A 750 W servomotor hangs shaft up under two shelves in a robot's base and drives a toothed belt; this part joins the motor to the shelves and lets the fitter tighten the belt by 3 mm either way. From the shaft's axis, the shelves start 42 mm out on each side and have M5 threads 52 mm out, 26 mm before and behind along the belt, for screws with 15 mm washers driven from below. The motor has an 80 mm square flange, 8 mm thick, with a 70 mm pilot 3 mm high and four holes for M6 x 16 screws on a 90 mm circle at 45°, their heads on the motor's side. Everything enters through an opening 124 mm wide. The motor weighs 2.9 kg and the belt pulls with 126 N at peak, plus its preload. Yearly need: 200.

A flat plate that slides under the shelves is enough, 86 mm along the belt and 120 mm across, so it passes the 124 mm opening. It is laser cut from 7.94 mm 6061-T6, then bored and tapped on the mill, since the pilot needs a true bore.

The motor's screws come from its own side, so the plate carries the M6 threads. After the 8 mm flange, an M6 x 16 has 8 mm left, which uses the full thickness, 1.3 diameters. The 70 mm pilot bore goes right through and lets the shaft and pulley pass. It leaves 8 mm of metal to the nearest edges of the plate and 7 mm to the M6 threads.

Four slots, 5.6 mm wide with 6 mm between their end centres, give the 3 mm of travel each way. At 52 mm from the axis, the 15 mm washers clear the motor's flange by 4.5 mm. Four M5 hold by friction with about 4 x 6.2 kN x 0.15 = 3.7 kN, far above the belt's pull.

The model, in CadQuery:

```python
"""J1 motor plate."""

import cadquery as cq

LEAD = 0.5  # lead-in of bores and spigots
SLOT = 3  # travel that tightens a belt
CLEAR = {2.5: 2.9, 3: 3.4, 4: 4.5, 5: 5.5, 6: 6.6, 8: 9, 10: 11}

# the plate: X runs along the belt
thickness, length, width = 7.94, 86, 120
slot_x, slot_y, screw = 26, 52, 5
slot_width = CLEAR[screw] + 0.1

# the motor
pilot, pcd, motor_screw = 70, 90, 6

result = (
    cq.Workplane("XY")
    .box(length, width, thickness, centered=(True, True, False))
    .edges("|Z")
    .fillet(4)
    # the motor's pilot bore, with a lead-in
    .faces(">Z")
    .workplane()
    .hole(pilot)
    .faces("<Z")
    .edges(cq.selectors.RadiusNthSelector(-1))
    .chamfer(LEAD)
    # slots for the plate's screws
    .faces(">Z")
    .workplane()
    .rarray(2 * slot_x, 2 * slot_y, 2, 2)
    .slot2D(2 * SLOT + slot_width, slot_width)
    .cutThruAll()
    # holes for the motor's screws
    .faces(">Z")
    .workplane()
    .polarArray(pcd / 2, 45, 360, 4)
    .hole(motor_screw)
)
```
